- Carries one lift motor on the end of a drone's arm. Datum: the rotor's axis.
- Below it: two clamp blocks, each 12 mm wide along the arm and centred 25 mm from the datum. Each takes two M4 screws, 19.5 mm to either side of the arm's centreline.
- Above it: a motor base with a 46 mm flange and four M4 threads on a 36 mm circle, at 45 degrees to the arm. Screws come from below.
- The base is open underneath. A bonded bearing ring, 21 mm outside, sits in that opening and must not fall out if its bond fails.
- Loads: 90 N upward and 4.3 N·m about the rotor's axis.
- Outdoors, 240 a year.

Everything here lies in one plane, so a laser-cut plate does the job without tooling. It is tumbled to take off the edges, then anodised.

I use 3 mm of 7075. With 90 N in the middle of the 50 mm between clamps, the bending moment is 1.1 N·m. Across the centre hole 32 mm of width remains, a section modulus of 48 mm³, so the stress is about 23 MPa.

The outline is 66 x 52 mm with 6 mm corners. That leaves 8 mm from the clamp holes' centres to the ends and 6.5 mm to the sides. All eight screw holes are 4.5 mm.

The centre hole is 20 mm, smaller than the 21 mm bearing ring. A ring that works loose lands on the plate's edge and stays in the motor.

The part in FreeCAD (millimetres):

```python
"""Motor plate."""

import math
import FreeCAD as App
import Part
from FreeCAD import Vector

CLEAR = {2: 2.4, 2.5: 2.9, 3: 3.4, 4: 4.5, 5: 5.5, 6: 6.6}


def mirrored(x, y, at=(0, 0)):
    return [(at[0] + sx * x, at[1] + sy * y) for sx, sy in ((1, 1), (-1, 1), (-1, -1), (1, -1))]


def polar(radius, angle):
    return radius * math.cos(math.radians(angle)), radius * math.sin(math.radians(angle))


def circle_of(radius, count, start=0):
    return [polar(radius, start + 360 * k / count) for k in range(count)]


PLATE_T = 3
CLAMP_BOLT = 19.5
TIP_CLAMPS = (-25, 25)
TIP_PLATE = (66, 52)
TIP_HOLES = mirrored(TIP_CLAMPS[1], CLAMP_BOLT)
MOTOR_HOLES = circle_of(18, 4, 45)


def holes(d, at):
    return [Part.makeCylinder(d / 2, PLATE_T + 2, Vector(x, y, -1)) for x, y in at]


def make_motor_plate():
    length, width = TIP_PLATE
    plate = Part.makeBox(length, width, PLATE_T, Vector(-length / 2, -width / 2, 0))
    corners = [e for e in plate.Edges if e.BoundBox.ZLength > PLATE_T / 2]
    plate = plate.makeFillet(6, corners)
    return plate.cut(holes(CLEAR[4], TIP_HOLES + MOTOR_HOLES) + holes(20, [(0, 0)]))


result = make_motor_plate()
Part.show(result)
```
